- Clamps a plasma torch to a robot's tool bracket. The torch must come out with one key and go back to the same place.
- Torch: a smooth 38 mm barrel, 0.83 kg, with a 44 mm collar that rests on the holder's end face, 158 mm behind the nozzle's tip.
- Bracket: a flat steel plate 5 mm thick, with holes for two M6 screws 50 mm apart. Two 5 mm dowels, 10 mm long, stand half in each piece at (16, 6) and (−16, −6) from the middle of the screws, seen from their heads with the torch to the right. The bracket's other leg crosses 28 mm behind the torch.
- The torch's axis runs parallel to the plate and square to the row of screws, 70 mm off the plate and 35 mm to one side of the middle.
- A collision device behind the bracket lets go at 20 N m. Its axis runs parallel to the torch's, 35 mm from it and also 70 mm off the plate.
- Heat and spatter from the arc. 1,000 a year.

A repeatable seat points to a split bore with a single pinch screw. The torch's collar sets the depth, so the clamp only has to grip.

Loosening that screw does not free the torch on the robot: it needs 158 mm to clear the holder, and the bracket's other leg stops it after 28 mm. So the torch comes off together with the holder, by the two M6 screws and one 5 mm key. To change the torch in its holder, the pinch screw takes a 4 mm key on the bench.

The holder is milled from 25 mm 6061-T6 plate, its outline and bore in the same direction so that the bore stays true to the foot. The foot is 64 mm wide. From it the body leans over to the torch, 35 mm aside, and surrounds the 38 mm bore with 9 mm of wall at the sides and 6.5 mm at the sloping shoulders below the ears.

A 2 mm slit opens the bore on the side away from the bracket, between two ears 11 mm thick. An M5 screw, 32 mm beyond the torch's axis, passes through one ear and threads into the other, so there is no loose nut.

Two M6 threads in the foot, 13 mm deep, hold until the collision device lets go. The worst is a head-on knock on the nozzle: 35 mm off the device's axis it reaches 570 N at 20 N m, and 70 mm off the plate that tips the foot about its row of screws with 40 N m. Over half the foot's 25 mm depth this is 3.2 kN, or 1.6 kN for each screw. Tightened to 9 N m, each screw presses with some 7 kN, so the foot stays shut. The dowels are pressed into the foot and bring the holder back to its place.

The part in CadQuery (millimetres):

```python
"""Torch holder."""

import math
import cadquery as cq

PITCH = {4: 0.7, 5: 0.8, 6: 1, 8: 1.25, 10: 1.5, 12: 1.75, 16: 2, 20: 2.5}  # ISO 261
CLEARANCE = {4: 4.5, 5: 5.5, 6: 6.6, 8: 9, 10: 11, 12: 13.5, 16: 17.5, 20: 22}  # ISO 273

REAMER_SPARE = 0.6
DOWEL_D, DOWEL_LENGTH = 5, 10  # a parallel pin, ISO 2338, that stands half in each piece
DOWEL_DEPTH = DOWEL_LENGTH / 2 + 1

LEAD_IN = 0.8
CLAMP_WIDTH = 25
CLAMP_HOLES = ((-25, 0), (25, 0))
CLAMP_DOWELS = ((-16, 6), (16, -6))
CLAMP_BOLT_D, CLAMP_BOLT_LENGTH = 6, 16
BRACKET_THICK = 5
TORCH_LEG = 70
TORCH_D, TORCH_ASIDE, HOLDER_SLIT, HOLDER_EAR = 38, 35, 2, 24  # the torch stands to one side of the screws' middle
HOLDER_SIDE = ((28, -12, 12), (28, 8, 6), (HOLDER_EAR / 2, 24, 6), (HOLDER_EAR / 2, 39, 3))  # about the torch
HOLDER = ((32, 0, 0), (32, 16, 12), *((TORCH_ASIDE + way * u, TORCH_LEG + v, radius) for way in (1, -1) for u, v, radius in HOLDER_SIDE[::way]), (-32, 20, 6), (-32, 0, 0))
PINCH_BOLT_D = 5
PINCH_GRIP = (HOLDER_EAR + HOLDER_SLIT) / 2
PINCH_WALL = (HOLDER_EAR - HOLDER_SLIT) / 2


def drill(body, points, *steps):
    """Holes into the underside: (diameter, depth) for each step, the last ending in the drill's point."""
    profile, top = [(0, 0)], 0
    for d, depth in steps:
        profile += [(d / 2, top), (d / 2, depth)]
        top = depth
    profile.append((0, top + 0.3 * d))
    hole = cq.Workplane("XZ").polyline(profile).close().revolve(360, (0, 0, 0), (0, 1, 0))
    for x, y in points:
        body = body.cut(hole.translate((x, y, 0)))
    return body


holder = (
    cq.Workplane("XZ", origin=(0, CLAMP_WIDTH / 2, 0))
    .polyline([(x, z) for x, z, radius in HOLDER])
    .close()
    .extrude(CLAMP_WIDTH)
)
for x, z, radius in HOLDER:
    if radius:
        holder = holder.edges("|Y").edges(cq.selectors.NearestToPointSelector((x, 0, z))).fillet(radius)

# the torch's bore, with its lead-in
bore = (
    cq.Workplane("XY", origin=(TORCH_ASIDE, -CLAMP_WIDTH / 2, TORCH_LEG))
    .polyline([
        (0, 0),
        (TORCH_D / 2 + LEAD_IN, 0),
        (TORCH_D / 2, LEAD_IN),
        (TORCH_D / 2, CLAMP_WIDTH),
        (0, CLAMP_WIDTH),
    ])
    .close()
    .revolve(360, (0, 0, 0), (0, 1, 0))
)
holder = holder.cut(bore)

slit = cq.Workplane("XY").box(HOLDER_SLIT, CLAMP_WIDTH, 2 * TORCH_D).translate((TORCH_ASIDE, 0, TORCH_LEG + TORCH_D))
holder = holder.cut(slit)

# the pinch bolt: clear in one ear, tapped through the other
pinch = cq.Workplane("YZ", origin=(TORCH_ASIDE - HOLDER_SLIT / 2, 0, TORCH_LEG + 32))
pinch_tap_depth = math.ceil(PINCH_WALL + 2 * PITCH[PINCH_BOLT_D])
holder = holder.cut(pinch.circle(CLEARANCE[PINCH_BOLT_D] / 2).extrude(PINCH_GRIP))
holder = holder.cut(pinch.circle(PINCH_BOLT_D / 2).extrude(-pinch_tap_depth))

# the clamp's screws and dowels
pitch = PITCH[CLAMP_BOLT_D]
tap_depth = math.ceil(CLAMP_BOLT_LENGTH - BRACKET_THICK + 2 * pitch)
drill_depth = math.ceil(tap_depth + 2 * pitch)
holder = drill(holder, CLAMP_HOLES, (CLAMP_BOLT_D, tap_depth), (CLAMP_BOLT_D - pitch, drill_depth))
holder = drill(holder, CLAMP_DOWELS, (DOWEL_D, DOWEL_DEPTH), (DOWEL_D - 0.2, DOWEL_DEPTH + REAMER_SPARE))

result = holder
```
